This toothed wheel turns a rover's wheel fork and houses its steering bearing. Heights are from the top of the fork's plate.

- Belt: HTD 5M, 15 mm wide, pulling up to 630 N; 60 teeth for the ratio.
- Bearing: outer ring 65 mm, 10 mm high. It rests on spacers, and its top is at 14 mm. The plate must clamp this ring without play.
- The bearing's inner ring stands still; it reaches 52 mm diameter.
- The plate has four 5.5 mm holes on a 78 mm circle, for M5 screws from below.
- A magnetic code ring, 86 x 72 x 1.5 mm, must lie flush in the top.
- A fixed arm passes above at 17.5 mm. Its read head hangs over the code ring, down to 16.8 mm.
- A skidding wheel tips the plate against the bearing with 48 N m.
- Dry indoor use. Four a year.

Pulley and bearing housing have to share 16.8 mm of height under the read head, so they become one piece, 16 mm high. The 65 mm seat is 13.8 mm deep while the bearing's top stands at 14 mm. The pulley therefore stays 0.2 mm off the plate, and the M5 screws pull its lip down on the outer ring. The lip is 2.2 mm thick and opens to 57 mm, clear of the inner ring. A skid's 48 N m loads it with up to 17 N/mm. The screws load it more: tightened to 3 N m, they pull with about 3 kN each, or 63 N/mm round the lip. Together that makes about 220 MPa at its root, under half the yield strength of 7075-T6, about 500 MPa. At a friction of 0.15 this grip holds 54 N m, and the belt turns the pulley with 30 N m at most.

The code ring's bed leaves only about 1.9 mm of metal to the tooth roots. That, the thin lip and the threads cut in the body call for 7075-T6.

It is milled from solid. The grooves' 1.6 mm root radius needs a small cutter, so they are cut half from each side. Tumbling then takes off the burrs that would wear the belt.

CAD program (CadQuery, mm):

```python
"""Steering pulley. z = 0 is its underside, 0.2 mm above the fork's plate; FORK_Z, FORK_TOP, PULLEY_Z and SLEW_Z are heights above the floor."""

import math
import cadquery as cq

PLATE_T = 6
BELT_PITCH = 5
BIG_TEETH = 60
BELT_LAND = 0.57
GROOVE_DEPTH = 2.16
GROOVE_R = 1.6
GROOVE_FLANK = 6
GROOVE_TIP_R = 0.48
BIG_R = BIG_TEETH * BELT_PITCH / (2 * math.pi)
FORK_Z = 254
FORK_TOP = FORK_Z + PLATE_T
RING_NIP = 0.2  # the pulley stands off the fork, so that its screws clamp the bearing's outer ring
PULLEY_Z, PULLEY_H, PULLEY_LIP_D = FORK_TOP + RING_NIP, 16, 57
PULLEY_HOLES = [(39 * math.cos(math.radians(a)), 39 * math.sin(math.radians(a))) for a in (45, 135, 225, 315)]
SLEW_OD = 65
SLEW_B = 10
SLEW_Z = 264
CODE_RING, CODE_RING_PLAY = (86, 72, 1.5), 0.2  # lies flush in the pulley, clear of the root of the lip that clamps the bearing


def pulley_teeth(pitch_r, teeth, height):
    """HTD 5M: a round root, flared flanks and rounded tips."""
    tip, flank = pitch_r - BELT_LAND, math.radians(GROOVE_FLANK)
    centre = tip - GROOVE_DEPTH + GROOVE_R
    root = (centre - GROOVE_R * math.sin(flank), GROOVE_R * math.cos(flank))
    # half the angle that a groove's mouth spans on the tip circle
    half = flank + math.asin((GROOVE_R - centre * math.sin(flank)) / tip)
    mouth = (tip * math.cos(half), tip * math.sin(half))
    step = 2 * math.pi / teeth

    def turned(x, y, a):
        return (x * math.cos(a) - y * math.sin(a), x * math.sin(a) + y * math.cos(a))

    outline = cq.Workplane("XY").moveTo(mouth[0], -mouth[1])
    for i in range(teeth):
        a = i * step
        outline = (
            outline.lineTo(*turned(root[0], -root[1], a))
            .threePointArc(turned(centre - GROOVE_R, 0, a), turned(*root, a))
            .lineTo(*turned(*mouth, a))
            .threePointArc(turned(tip, 0, a + step / 2), turned(mouth[0], -mouth[1], a + step))
        )
    return (
        outline.close()
        .extrude(height)
        .edges("|Z")
        .filter(lambda e: math.hypot(e.Center().x, e.Center().y) > tip - 0.01)
        .fillet(GROOVE_TIP_R)
    )


seat_h = SLEW_Z + SLEW_B - PULLEY_Z
bore = (
    cq.Workplane("XZ")
    .polyline([
        (0, 0),
        (SLEW_OD / 2 + 0.5, 0),
        (SLEW_OD / 2, 0.5),
        (SLEW_OD / 2, seat_h),  # H7
        (PULLEY_LIP_D / 2, seat_h),
        (PULLEY_LIP_D / 2, PULLEY_H),
        (0, PULLEY_H),
    ])
    .close()
    .revolve(360, (0, 0), (0, 1))
)
screw_holes = cq.Workplane("XY").pushPoints(PULLEY_HOLES).circle(5 / 2).extrude(PULLEY_H)
code_ring = (
    cq.Workplane("XY", origin=(0, 0, PULLEY_H))
    .circle((CODE_RING[0] + CODE_RING_PLAY) / 2)
    .circle((CODE_RING[1] - CODE_RING_PLAY) / 2)
    .extrude(-CODE_RING[2])
)

pulley = pulley_teeth(BIG_R, BIG_TEETH, PULLEY_H).cut(bore).cut(screw_holes).cut(code_ring)

result = pulley
```
